The upper arm of a robot joins shoulder and elbow, standing to one side of both. Origin on the shoulder axis, which is y; z points to the elbow axis, parallel and 680 away.
- Shoulder reducer carrier at y 88: pilot 146, twelve M10 on 110, 8 mm pin 15° from x toward −z.
- Elbow reducer carrier at y 93: pilot 90, ten M8 on 68, 6 mm pin 18° from x toward −z.
- A 23 mm cable bundle enters along the shoulder axis and leaves along the elbow axis, from the far side. Covers there at y 205 and 206, six M5 each on 150 and 108.
- A lug 28 wide meets fixed buffers at radius 138, y 97.
- Two 30 × 30 buffers (M8), 109 from the elbow axis at y 82, 14.3° either side of the line to the shoulder.
- 6 mm notch pins at y 77, z 139, and y 55, z 774.
- Up to 2.6 kN m at the shoulder. 1,500 a year.

The link must be light, stiff and open inside for the cables. That asks for a hollow casting: A356 aluminium, sand-cast round cores.

At 420 mm from the shoulder axis it is 158 × 112 with 11 mm walls. Taken as a plain box, its modulus is 227 cm³, so even the full 2.6 kN m gives 11 MPa. The rounded corners raise that somewhat, and it stays low.

The carriers bolt to webs of 18 and 16 mm. Their screws go in from inside, so the far side has openings of 134 and 92 mm. These are just wide enough for the screw seats, which measure 132 and 86 over the outside. The same openings serve the cables, and a smooth trough through the rim of the elbow's opening gives the bundle its bend.

The stop lug and the elbow's buffer lug are cast on, so crash loads go straight into the walls. Both ends are faced and bored in one set-up from each side, which keeps the two axes parallel.

The model, in CadQuery:

```python
"""Link arm."""

import math
import cadquery as cq

LINK_LENGTH = 680
LIMITS = {"A1": (-185, 185), "A2": (-155, 35), "A3": (-130, 154), "A4": (-350, 350), "A5": (-130, 130), "A6": (-350, 350)}
DRAFT, STOCK = 1.5, 3
LEAD_IN = 0.5
PITCH = {3: 0.5, 4: 0.7, 5: 0.8, 6: 1, 8: 1.25, 10: 1.5, 12: 1.75, 16: 2, 20: 2.5}
CLEAR = {3: 3.4, 4: 4.5, 5: 5.5, 6: 6.6, 8: 9, 10: 11, 12: 13.5, 16: 17.5, 20: 22}
A2_SEAT = 30
A3_SEAT = 44
BUFFERS = {"Main buffer": (40, 50, 8, 10), "Elbow buffer": (30, 30, 8, 10), "Wrist buffer": (20, 15, 5, 6)}
OVERRUN = 1.5  # degrees from the end of a range to its buffer
STOP_PIN_D = 26
LONG_PROBE, PROBE_GAP, NOTCH_PIN = 24, 1, (6, 8)
LINK_WALL = 10
LINK_HUB_FACE, LINK_HUB_BACK, LINK_HEAD_FACE, LINK_HEAD_BACK = 76, 205, 48, 206
A2_STOP_R = 138
A2_LUG = 28
A3_STOP_R = 109
A3_STOP_Y = 82
A3_PIN_R = 114
GUIDE_MOUTH, CABLE_BEND, TROUGH_D = 288, 134, 36  # on the elbow's axis, from where the cables swing in one wide arc into the link
X, Y, Z = (1, 0, 0), (0, 1, 0), (0, 0, 1)
HERE, FLIP = cq.Location((0, 0, 0)), cq.Location((0, 0, 0), X, 180)

MAIN_GEAR = {"out": 58, "carrier": 146, "out_pcd": 110, "out_screws": 12, "dowel": 8}
ELBOW_GEAR = {"out": 49, "carrier": 90, "out_pcd": 68, "out_screws": 10, "dowel": 6}


def at(point, z=Z, x=X):
    """A place at a point, with its z along a direction."""
    return cq.Location(cq.Plane(point, x, z))


def up(height):
    return cq.Location((0, 0, height))


def spaced(count, start=0):
    return [start + 360 * k / count for k in range(count)]


def ring(place, pcd, angles):
    return [place * cq.Location((0, 0, 0), Z, a) * cq.Location((pcd / 2, 0, 0)) for a in angles]


def pair(place, pitch):
    return [place * cq.Location((i * pitch / 2, 0, 0)) for i in (-1, 1)]


def radial(place, r, angles):
    return [p * cq.Location((0, 0, 0), Y, 90) for p in ring(place, 2 * r, angles)]


def carrier_ring(place, gear):
    return ring(place, gear["out_pcd"], spaced(gear["out_screws"]))


def carrier_pin(place, gear):
    """The pilot centres a reducer's carrier and the screws' grip carries its torque; one diamond pin between two of them clocks it."""
    return ring(place, gear["out_pcd"], [180 / gear["out_screws"]])[0]


def outline(points):
    """A face through (x, y) corners; a third number rounds that corner."""
    face = cq.Sketch().face(cq.Wire.makePolygon([cq.Vector(p[0], p[1], 0) for p in points], close=True))
    for x, y, r in (p for p in points if len(p) > 2):
        face = face.reset().vertices(cq.selectors.NearestToPointSelector((x, y, 0))).fillet(r)
    return face.reset()


def spun(points, place=HERE):
    """A solid of revolution through (radius, height) corners; a third number rounds that corner."""
    return cq.Workplane("XZ").placeSketch(outline(points)).revolve(360, (0, 0, 0), (0, 1, 0)).val().moved(place)


def drafted(plane, points, reach):
    """A prism that narrows both ways from a casting's parting plane."""
    half = cq.Workplane("XY").placeSketch(outline(points)).extrude(reach, taper=DRAFT)
    return half.mirror("XY", union=True).val().moved(cq.Location(plane))


def roof(place, size=240):
    """What lies behind a cast end face, which falls away both ways from the parting."""
    plane = cq.Plane(place.toTuple()[0], Y, X)
    return drafted(plane, [(0, -size), (size, -size), (size, size), (0, size)], size)


def blended(a, b, r):
    """Two bodies as one, with a fillet where they meet."""
    old = cq.Compound.makeCompound(a.edges().vals() + b.Edges())

    def is_new(edge):
        return old.distance(cq.Vertex.makeVertex(*edge.positionAt(0.5).toTuple())) > 0.01

    return a.union(b).edges().filter(is_new).fillet(r)


def holes(places, d, depth, core=0, core_depth=0):
    """Holes from their mouths down, with a narrower core below."""
    side = [(d / 2, -1), (d / 2, depth)]
    if core:
        side += [(core / 2, depth), (core / 2, core_depth)]
    hole = spun([(0, -1), *side, (0, side[-1][1])], FLIP)
    return [hole.moved(p) for p in places]


def tapped(places, d, depth):
    return holes(places, d, depth, round(d - PITCH[d], 2), depth + 2.5 * PITCH[d])


def notch_seat(top, proud=0):
    """The hole for a notch pin, whose top stands so far above the face."""
    return holes([top * up(-proud)], NOTCH_PIN[0], NOTCH_PIN[1] - proud)


def pin_seat(face, gear):
    """In the piece that is screwed to a reducer's carrier; face looks out of the carrier."""
    d = gear["dowel"]
    depth = d + 0.5
    return holes([carrier_pin(face, gear) * FLIP], d, depth, d - 0.2, depth + 0.6)


def seat(place, d, height, lead=0):
    """A round face or bore, from its floor up. A fit has a lead-in at its mouth."""
    r = d / 2
    mouth = [(r + lead, height)] if lead else []
    return spun([(0, 0), (r, 0), (r, height - lead), *mouth, (0, height)], place)


def pad(place, length, width, height, r=10.5):
    """A flat with round corners, from its floor up."""
    return cq.Workplane("XY").rect(length, width).extrude(height).edges("|Z").fillet(r).val().moved(place)


def section(x, y0, y1, half, power):
    """The outline across x: y0 to y1 on the parting, half as high to each side. Power 2 is an ellipse, 6 nearly square."""
    y, wide, edges = (y0 + y1) / 2, (y1 - y0) / 2, []
    lean = half * math.tan(math.radians(DRAFT))
    turns = [k * math.pi / 400 for k in range(401)]
    rise = [math.sin(t) ** (2 / power) if 0 < k < 400 else 0 for k, t in enumerate(turns)]
    for high in (half, -half):
        fine = [cq.Vector(x, y + (wide - lean * r) * math.copysign(abs(math.cos(t)) ** (2 / power), math.cos(t)), high * r) for t, r in zip(turns, rise)]
        run = [0]
        for a, b in zip(fine, fine[1:]):
            run.append(run[-1] + (b - a).Length)
        points = [fine[0]]
        for k in range(1, 12):
            s = run[-1] * k / 12
            i = sum(length <= s for length in run) - 1
            points.append(fine[i] + (fine[i + 1] - fine[i]) * ((s - run[i]) / (run[i + 1] - run[i])))
        points.append(fine[-1])
        ways = [cq.Vector(0, -lean, way * high).normalized() * (run[-1] / 12) for way in (1, -1)]
        edges.append(cq.Edge.makeSpline(points, tangents=ways, parameters=[float(k) for k in range(13)], scale=False))
    return cq.Wire.assembleEdges(edges)


def even(rows, count):
    """Rows at even steps, on curves that pass through the given ones and never overshoot them."""
    rates = [[(v - u) / (b[0] - a[0]) for u, v in zip(a, b)] for a, b in zip(rows, rows[1:])]
    slopes = [rates[0], *([2 * p * q / (p + q) if p * q > 0 else 0 for p, q in zip(a, b)] for a, b in zip(rates, rates[1:])), rates[-1]]
    out = []
    for i in range(count):
        x = rows[0][0] + (rows[-1][0] - rows[0][0]) * i / (count - 1)
        k = min(sum(r[0] <= x for r in rows), len(rows) - 1) - 1
        h = rows[k + 1][0] - rows[k][0]
        t = (x - rows[k][0]) / h
        out.append([(1 + 2 * t) * (1 - t) ** 2 * a + t * (1 - t) ** 2 * h * p + t * t * (3 - 2 * t) * b + t * t * (t - 1) * h * q
                    for a, b, p, q in zip(rows[k], rows[k + 1], slopes[k], slopes[k + 1])])
    return out


def flowing(rows, plane, wall=0, count=24):
    """A smooth solid through rows of section sizes; with a wall, the room inside it."""
    place = cq.Location(plane)
    wires = [section(x, y0 + wall, y1 - wall, half - wall, n).moved(place) for x, y0, y1, half, n in even(rows, count)]
    return cq.Workplane(obj=cq.Solid.makeLoft(wires))


A2_GAUGE_R, A2_GAUGE_Y = 139, 52
LINK_PLANE = cq.Plane((0, 0, 0), Z, (-1, 0, 0))
LINK_ROWS = [(10, 114, 190, 72, 3), (70, 98, 208, 84, 3), (135, 118, 240, 88, 3.2), (220, 140, 260, 85, 3.5), (420, 144, 256, 79, 3.5),
             (530, 136, 248, 77, 3.3), (610, 108, 214, 72, 3), (670, 116, 192, 54, 3)]
HUB, HEAD_AXIS = at((0, 0, 0), Y), at((0, 0, LINK_LENGTH), Y)
HUB_SEAT, HUB_WEB, HEAD_SEAT, HEAD_WEB = A2_SEAT + MAIN_GEAR["out"], 18, A3_SEAT + ELBOW_GEAR["out"], 16
HUB_MOUTH, HEAD_MOUTH = 134, 92  # openings for the carrier screws
LINK_COVERS = [(HUB * up(LINK_HUB_BACK), HUB_MOUTH), (HEAD_AXIS * up(LINK_HEAD_BACK), HEAD_MOUTH)]
LUG_FACE = 79
A3_LUG = 180 - (LIMITS["A3"][1] - LIMITS["A3"][0]) / 2 - OVERRUN - math.degrees(math.asin((BUFFERS["Elbow buffer"][1] + STOP_PIN_D / 2) / A3_PIN_R))  # half its angle
A3_STOP_PLACES = [HEAD_AXIS * cq.Location((0, 0, 0), Z, 90 + side * A3_LUG) * at((A3_STOP_R, 0, A3_STOP_Y), (0, side, 0)) for side in (-1, 1)]
A3_GAUGE_R, A3_GAUGE_Y = 95, 55
LINK_NOTCHES = [at((0, A2_GAUGE_Y + LONG_PROBE + PROBE_GAP, A2_GAUGE_R), (0, -1, 0), Z), at((0, A3_GAUGE_Y, LINK_LENGTH + A3_GAUGE_R - PROBE_GAP), Z, Y)]
HEAD_PLUGS = radial(HEAD_AXIS * up(98), 90.5, (-120, -180))  # close two threads for lifting eyes


def cover_ring(place, mouth):
    return ring(place, mouth + 16, spaced(6))


def a3_lug():
    r, spread = BUFFERS["Elbow buffer"][0] / 2 + 1, math.tan(math.radians(A3_LUG))
    root, tip = LINK_LENGTH - 86, LINK_LENGTH - A3_STOP_R - r
    return (
        cq.Workplane(cq.Plane((0, 0, LINK_LENGTH), X, Y))
        .polyline([(0, 0), (140 * spread, 140), (-140 * spread, 140)]).close()
        .extrude(160)
        .intersect(drafted(LINK_PLANE, [(tip, 140), (tip, A3_STOP_Y - r, 4), (root, A3_STOP_Y - r), (root, 140)], 40))
    )


def link_casting():
    body = flowing(LINK_ROWS, LINK_PLANE)
    for place, face, side in ((HUB, LINK_HUB_FACE, [(112, 68), (114, 122, 30), (98, 165, 70), (85, 212)]), (HEAD_AXIS, LINK_HEAD_FACE, [(92, 40), (92, 146, 50), (63, 213)])):
        end = cq.Workplane(obj=spun([(0, side[0][1]), *side, (0, side[-1][1] + 6)], place)).intersect(roof(place * up(face - 5)))
        body = blended(body, end.val(), 14)
    tip = A2_STOP_R + BUFFERS["Main buffer"][0] / 2
    a2_lug = drafted(LINK_PLANE, [(105, LUG_FACE), (tip, LUG_FACE, 4), (tip, 135), (105, 135)], A2_LUG / 2)  # lug that meets the A2 buffers
    return body.union(a2_lug).union(a3_lug())


def link_core():
    hub_in, head_in = HUB_SEAT + HUB_WEB + 2, HEAD_SEAT + HEAD_WEB + 2
    core = (
        flowing(LINK_ROWS, LINK_PLANE, LINK_WALL + 1)
        .union(spun([(0, hub_in), (104, hub_in, 8), (87, 162, 50), (80, 184, 6),
                     (HUB_MOUTH / 2, 188, 4), (HUB_MOUTH / 2, 222), (0, 222)], HUB))
        .union(spun([(0, head_in), (72, head_in, 5), (81, 125, 8),
                     (81, 144, 30), (62, 186, 6), (HEAD_MOUTH / 2, 189, 4), (HEAD_MOUTH / 2, 222), (0, 222)], HEAD_AXIS))
    )
    for place, mouth in LINK_COVERS:
        core = core.cut(spun([(mouth / 2, -17), (mouth / 2 + 16, -17), (mouth / 2 + 32, -6), (mouth / 2 + 32, 24),
                              (mouth / 2 + 8, 24), (mouth / 2 + 8, 0), (mouth / 2, 0)], place))
    bend = (0, GUIDE_MOUTH, LINK_LENGTH - CABLE_BEND)
    trough = (  # through the rim of the head's opening
        cq.Workplane("XZ", origin=bend)
        .moveTo(0, CABLE_BEND).circle(TROUGH_D / 2)
        .revolve(90 * (0.78 - 0.38), (0, 0, 0), (1, 0, 0))
        .rotate(bend, (1, bend[1], bend[2]), 90 * 0.38)
    )
    return core.union(trough)


def link_recesses():
    return [spun([(0, 68), (70, 68), (69, HUB_SEAT - STOCK, 3), (43, HUB_SEAT - STOCK), (42, HUB_SEAT + 7, 4), (0, HUB_SEAT + 7)], HUB),
            spun([(0, 40), (84, 40), (82, HEAD_SEAT - 6, 6), (42, HEAD_SEAT - 6), (41, HEAD_SEAT - STOCK), (25, HEAD_SEAT - STOCK), (24, HEAD_SEAT + 7, 3), (0, HEAD_SEAT + 7)], HEAD_AXIS)]


link = link_casting().cut(link_core())
for recess in link_recesses():
    link = link.cut(recess)

faces = [
    seat(HUB * up(LINK_HUB_FACE) * FLIP, 236, STOCK + 3),  # hub face
    seat(HUB * up(HUB_SEAT) * FLIP, MAIN_GEAR["carrier"], HUB_SEAT - LINK_HUB_FACE, LEAD_IN),  # A2 carrier pilot
    seat(HEAD_AXIS * up(LINK_HEAD_FACE) * FLIP, 196, STOCK + 3),  # head face
    seat(HEAD_AXIS * up(HEAD_SEAT) * FLIP, ELBOW_GEAR["carrier"], 6, LEAD_IN),  # A3 carrier pilot
    *[seat(place, mouth + 44, 15) for place, mouth in LINK_COVERS],  # cover faces
    # flats for the lifting eyes
    *[pad(p * cq.Location((-20, 0, 12)) * cq.Location((0, 0, 0), Y, 90), 24, 64, 118 - LINK_HEAD_FACE) for p in HEAD_PLUGS],
]
sinks = [
    *holes(carrier_ring(HUB * up(HUB_SEAT + HUB_WEB + 5), MAIN_GEAR), 22, 5),  # A2 screw seats
    *holes(carrier_ring(HEAD_AXIS * up(HEAD_SEAT + HEAD_WEB + 5), ELBOW_GEAR), 18, 5),  # A3 screw seats
]
drillings = [
    # vents
    *holes(pair(HUB * up(HUB_SEAT + 7) * FLIP, 50) + pair(HEAD_AXIS * up(HEAD_SEAT + 7) * FLIP, 26), CLEAR[6], 13),
    # carrier screws and pins
    *holes(carrier_ring(HUB * up(HUB_SEAT) * FLIP, MAIN_GEAR), CLEAR[10], HUB_WEB + STOCK),
    *holes(carrier_ring(HEAD_AXIS * up(HEAD_SEAT) * FLIP, ELBOW_GEAR), CLEAR[8], HEAD_WEB + STOCK),
    *pin_seat(HUB * up(HUB_SEAT), MAIN_GEAR),
    *pin_seat(HEAD_AXIS * up(HEAD_SEAT), ELBOW_GEAR),
    # cover screws
    *tapped([p for cover in LINK_COVERS for p in cover_ring(*cover)], 5, 10),
    # lifting eyes, buffers and notch pins
    *tapped(HEAD_PLUGS, 10, 17),
    *tapped(A3_STOP_PLACES, 8, 12),
    *[pin for p in LINK_NOTCHES for pin in notch_seat(p, 1.5)],
]
# faces and bores, then counterbores, then holes
for cuts in (faces, sinks, drillings):
    link = cq.Workplane(obj=link.val().cut(*cuts).clean())

result = link
```
